Datum: the point where the axes of a leg and a brace cross. Both lie in one plane.
- Job: one of two mirrored halves that join a drone's cross brace to its landing leg. The halves meet at that plane and are designed together.
- Leg: straight aluminium tube, 20 mm, with no holes here.
- Brace: aluminium tube, 16 mm, 74.4 degrees from the upper leg. It ends 15 mm from the datum and has a 5 mm cross hole at 36 mm, about 3 degrees off square to the plane.
- Load: about 100 N along the brace in a hard landing, either way.
- Nuts go on this half's side.
- Mud, rain and spray.
- 2,000 a year.

The leg must not be drilled, so it is gripped, while the brace can be held positively through its own hole. Two moulded halves do both and go on after the legs are built. Glass-filled polyamide is stiff enough for 100 N and does not corrode.

The half has two half-round channels, 20 and 16 mm, with walls of 3.2 and 3 mm. It stops 0.5 mm short of the middle plane. The pair therefore closes on the tubes and not on itself.

One M4 bolt passes through the brace at 36 mm, so the pull does not rely on friction there. Its boss gives the nut a flat seat 12 mm from the plane. A second M4 screw, 19 mm behind the leg's axis, draws a 4.5 mm thick ear together and tightens the grip on the leg. The leg's channel is 30 mm long, to keep the joint from rocking. All of it releases straight off one core.

The part in CadQuery (millimetres):

```python
"""Right clamp half."""

import math
import cadquery as cq

CLEAR = {3: 3.4, 4: 4.5, 5: 5.5}  # clearance holes
LEG_D = 20
BRACE_D = 16
SKID_X = 287
SKID_Y = 301
KNEE_X = 157
KNEE_Y = 206
KNEE_Z = 573
CROSS_Z = 197
CLAMP_GAP, CLAMP_EAR, CLAMP_BOLT, CLAMP_SEAT = 0.5, -19, 36, 12


def leg_point(z):
    """On the leg's axis, in the drone's coordinates and not the clamp's; z is the height above the ground."""
    foot, knee = cq.Vector(SKID_X, SKID_Y, LEG_D / 2), cq.Vector(KNEE_X, KNEE_Y, KNEE_Z)
    return foot + (knee - foot) * ((z - foot.z) / (knee.z - foot.z))


LEG_UP = (leg_point(KNEE_Z) - leg_point(0)).normalized()
CROSS_AT = leg_point(CROSS_Z)
CROSS_WAY = cq.Vector(-CROSS_AT.x, -CROSS_AT.y, 0).normalized()
CLAMP_ANGLE = 90 - math.degrees(CROSS_WAY.getAngle(LEG_UP))
CLAMP_WAY = cq.Vector(math.cos(math.radians(CLAMP_ANGLE)), 0, math.sin(math.radians(CLAMP_ANGLE)))


def make_right_clamp():
    """z runs up the leg; the brace leaves toward +x."""
    socket = cq.Plane(origin=(0, 0, 0), xDir=(0, 1, 0), normal=CLAMP_WAY)
    bolt = CLAMP_WAY * CLAMP_BOLT

    sleeve = (
        cq.Workplane("XZ")
        .polyline([(0, -17), (LEG_D / 2, -15), (LEG_D / 2 + 3.2, -13.5), (LEG_D / 2 + 3.2, 13.5), (LEG_D / 2, 15), (0, 17)])
        .close()
        .revolve(360, (0, 0, 0), (0, 1, 0))
    )
    brace = (
        cq.Workplane("XZ")
        .polyline([(0, 0), (BRACE_D / 2 + 3, 0), (BRACE_D / 2 + 3, 47), (BRACE_D / 2, 48.5), (0, 49)])
        .close()
        .revolve(360, (0, 0, 0), (0, 1, 0))
        .rotate((0, 0, 0), (0, 1, 0), 90 - CLAMP_ANGLE)
    )
    ear = (
        cq.Workplane("XZ")
        .polyline([(-11, -9), (-11, 9), (-22, 8), (-26, 4), (-26, -4), (-22, -8)])
        .close()
        .extrude(CLAMP_GAP + 4.5, taper=2)
    )
    seat = cq.Workplane("XZ", origin=bolt.toTuple()).circle(11 / 2).extrude(CLAMP_SEAT, taper=3)

    other_half = cq.Workplane("XZ", origin=(0, -CLAMP_GAP, 0)).rect(200, 200).extrude(-50)
    leg_bore = cq.Workplane("XY").circle(LEG_D / 2).extrude(20, both=True)
    brace_bore = cq.Workplane(socket).circle(BRACE_D / 2).extrude(50)
    bolt_holes = (
        cq.Workplane("XZ")
        .pushPoints([(CLAMP_EAR, 0), (bolt.x, bolt.z)])
        .circle(CLEAR[4] / 2)
        .extrude(15)
    )

    return (
        sleeve.union(brace)
        .union(ear)
        .union(seat)
        .cut(other_half)
        .cut(leg_bore)
        .cut(brace_bore)
        .cut(bolt_holes)
    )


result = make_right_clamp()
```
